This piece carries a welded stainless tray in a deck hatch and closes the hatch against spills. 300 a year.

Take the hatch centre on the deck's top face as datum, y to the rear. The hatch is 188 x 207 mm. The tray's walls are 158 x 204 outside and 1.5 mm thick; they end under your piece and get welded to it. Closed M4 nuts sit in the deck at (±80, ±110). A 1 mm rubber gasket lies between, squeezed to 0.85.

The lid's seal lands on the deck outside a 204 x 240 rectangle centred at y = 2, and the lid's frame comes down to 3 mm above the deck. A magnetic lid switch works through your piece near its left edge, over a 4 mm gap. It gets wiped with 70% ethanol.

The lid switch rules out magnetic steel, and bare stainless has no paint for the wiping to wear, so this is a flat frame lasered from 304 stainless, the same as the tray it is welded to.

Its opening is 155 x 201 mm, flush with the inner faces of the tray's walls, so no ledge holds liquid. Outside it measures 199 x 233. That laps the deck by 5.5 mm at the sides and 13 mm at the ends for the gasket, and stays inside the lid's seal.

At 1.5 mm thick on a 0.85 mm gasket, it stands 2.35 mm above the deck, under the lid's 3 mm. The four 4.5 mm holes lie in the wider laps at the ends, where there is deck around each nut.

CAD program (OpenSCAD, mm):

```openscad
// Tray rim. Flush with the tray's walls; the lid switch senses through it.
// z = 0 is its underside, on the squeezed gasket, 0.85 above the deck's top face.

$fn = 96;

T = 1.5;
TRAY_W = 158;
TRAY_L = 204;
RIM_W = 199;
RIM_L = 233;
CLEAR_M4 = 4.5;

// The four corners of a rectangle about (x, y).
function grid(width, length, x = 0, y = 0) =
    [for (v = [-1, 1], u = [-1, 1]) [x + u * width / 2, y + v * length / 2]];

TRAY_SCREWS = grid(160, 220);

opening = [TRAY_W - 2 * T, TRAY_L - 2 * T];
radius = 0.5;
thick = T;

// Round holes, to be cut from a sketch.
module circles(places, d) {
    for (p = places)
        translate(p) circle(d = d);
}

module rounded_rectangle(size, r) {
    offset(r = r)
        square([size[0] - 2 * r, size[1] - 2 * r], center = true);
}

module frame() {
    linear_extrude(height = thick)
        difference() {
            rounded_rectangle([RIM_W, RIM_L], 6);
            rounded_rectangle(opening, radius);
            circles(TRAY_SCREWS, CLEAR_M4);
        }
}

frame();
```
